Behind the screen of a height-adjustable monitor stand, a black cover closes the column's front. Please design it for 100,000 a year. Depths are in front of its seam with the rear shell, heights from the desk; the seam's outline is 106 mm wide, from 18.4 to 385 mm.

- Six posts of the rear shell, 5.8 mm across, end 5 mm deep at x = ±44.7, heights 34, 150 and 280, and take 2.9 mm tapping screws.
- Two steel ears, 2 mm thick at x = ±24, come out through the cover and sweep from 208 to 377 mm high.
- A spring coil, 24.5 mm across and 32 mm wide, reaches 22.5 mm deep. Its centre travels from 191 to 321 mm high.
- Up to 176 mm high, the frame inside is 79 mm wide, with 4 mm corners, and reaches 14 mm deep; its middle 56 mm reaches 15 mm deep.
- The tilted monitor comes as near as 31.5 mm deep in landscape. It also turns to portrait.
- A brake screw rides on the lift. With the lift fully up it is at (0, 280), and must be reached there with a key.
- A cable ring passes at 97 mm; its front end is 50.2 mm across.
- A pull-out grip, 99 mm long and 10 mm high, lies flush in the top and reaches 10.3 mm deep. Fingers must get at it.

I mould the cover in black ABS with 2 mm walls. The lower part of the column can be slim, 19 mm deep in the middle, but the coil needs more. A raised panel, 101 mm wide, runs from 176 to 384 mm high and is 26.5 mm deep. It clears the coil by 2 mm in the middle and leaves 5 mm to the monitor in landscape. In portrait, tilted fully back and lowered by more than about 90 mm, the monitor strikes the panel's top edge. The stand's instructions must tell the user to stay within 80 mm of the lift's top in that position.

Two slots, 3.6 mm wide and 174 mm long after draft, give the ears 0.8 mm on each face and 2.3 mm at each end.

The tapping screws sit in wells about 6.2 mm wide at the bottom, each with a 2 mm floor that lands on its post. So short screws do, and their heads are sunk.

A 4.5 mm hole leads the key to the brake screw, and the cable ring gets a hole of about 50.6 mm. The top edge is cut back for the grip, and a notch about 33 mm wide and 15 mm deep at the outer face lets fingers in under it.

The model, in CadQuery:

```python
"""Front shell.

It is drawn with y up from the desk and z forward from the seam.
Names that end in _Y or _Z, and the screws' (x, z), keep the stand's axes: y forward, z up.
"""

from math import radians, tan
import cadquery as cq

WALL, DRAFT = 2, 1  # mouldings
SHEET = 2  # thickness of the steel ears
SMALL_CLEAR = 3.3
LIFT = 130
BASE_TOP = 18
COLUMN_W, COLUMN_TOP, SEAM_Y = 106, 385, -23
FRONT_SIDE = 13
FRONT_RISE = 6
PANEL_W, PANEL_Z, PANEL_SIDE, PANEL_RISE = 101, 176, 17.5, 9  # its rise clears the lift spring
RING_D, RING_Z = 51, 97
SHELL_SCREWS = [(x, z) for x in (-44.7, 44.7) for z in (34, 150, 280)]
BOSS_Y = SEAM_Y + 5  # where the shells' bosses meet
AXIS_Z = 359
CARRIAGE_W = 50
BRAKE_Z = 280
GRIP_L = 99
GRIP_W = 13.6
LEG_Y = -19.5
GRIP_SEAT_W, GRIP_SEAT_D, FINGER_NOTCH = GRIP_L + 1.2, LEG_Y + GRIP_W / 2 + 0.4 - SEAM_Y, 36
NECK_UP = 18
NECK_DOWN = 21


def post(d, z0, z1, draft=DRAFT):
    """A round that is d across at z0 and narrows toward z1."""
    high = abs(z1 - z0)
    cone = cq.Solid.makeCone(d / 2, d / 2 - high * tan(radians(draft)), high, cq.Vector(0, 0, z0), cq.Vector(0, 0, z1 - z0))
    return cq.Workplane(obj=cone)


def slab(length, width, r, z0, z1, draft=DRAFT):
    """A block with round corners that is length x width at z0 and narrows toward z1."""
    outline = cq.Sketch().rect(length, width)
    if r:
        outline = outline.vertices().fillet(r).reset()
    return cq.Workplane("XY", origin=(0, 0, z0)).placeSketch(outline).extrude(z1 - z0, taper=draft)


def crown_radius(width, rise):
    return (width**2 / 4 + rise**2) / (2 * rise)


def crown(side, rise, inset=0, width=COLUMN_W):
    """All that lies under an arch which stands side high at its edges and rise more in the middle."""
    radius = crown_radius(width, rise)
    return cq.Workplane("XZ", origin=(0, 500, side + rise - radius)).circle(radius - inset).extrude(1000)


def crowned(bottom, top, side, rise, inset=0, width=COLUMN_W, edge=0.8):
    """The body of a column shell or cover, or with inset the room in it."""
    return (
        slab(width - 2 * inset, top - bottom - 2 * inset, edge + 1.3, 0, side + rise + 1)
        .translate((0, (bottom + top) / 2, 0))
        .intersect(crown(side, rise, inset, width))
        .faces(">Z")
        .edges()
        .fillet(edge)
    )


def open_below(body):
    plane = cq.Plane(origin=(0, BASE_TOP + 0.4, 0), xDir=(1, 0, 0), normal=(0, 1, -0.04))
    return body.cut(cq.Workplane(plane).rect(200, 200).extrude(-50))


def front_body(inset=0):
    column = open_below(crowned(BASE_TOP - 10, COLUMN_TOP, FRONT_SIDE, FRONT_RISE, inset))
    return column.union(crowned(PANEL_Z, COLUMN_TOP - 1, PANEL_SIDE, PANEL_RISE, inset, PANEL_W))


boss, top = BOSS_Y - SEAM_Y, PANEL_SIDE + PANEL_RISE + 1
shell = front_body().cut(front_body(WALL))

for x, z in SHELL_SCREWS:  # screw wells
    arch = crown(PANEL_SIDE, PANEL_RISE, 1, PANEL_W) if z > PANEL_Z else crown(FRONT_SIDE, FRONT_RISE, 1)
    shell = shell.union(post(9.5, top, boss, 0.6).translate((x, z, 0)).intersect(arch))
    shell = shell.cut(post(6.6, top, boss + WALL, 0.6).translate((x, z, 0)))
shell = shell.cut(cq.Workplane("XY").pushPoints(SHELL_SCREWS).circle(SMALL_CLEAR / 2).extrude(10))

# way for a key to the brake's screw
shell = shell.cut(post(5, FRONT_SIDE, top).translate((0, BRAKE_Z, 0)))

# lift slots
slot = slab(SHEET + 2, LIFT + NECK_UP + NECK_DOWN + 5, 1.5, FRONT_SIDE, top)
for x in (-(CARRIAGE_W - SHEET) / 2, (CARRIAGE_W - SHEET) / 2):
    shell = shell.cut(slot.translate((x, AXIS_Z + (NECK_UP - NECK_DOWN - LIFT) / 2, 0)))

# seat of the grip and finger notch
shell = shell.cut(slab(GRIP_SEAT_W, 8, 0, 0, GRIP_SEAT_D, 3).translate((0, COLUMN_TOP, 0)))
shell = shell.cut(slab(FINGER_NOTCH, FINGER_NOTCH, 5, 0, top, 3).translate((0, COLUMN_TOP, 0)))

shell = shell.cut(post(RING_D + 0.3, 0, top).translate((0, RING_Z, 0)))

result = shell
```
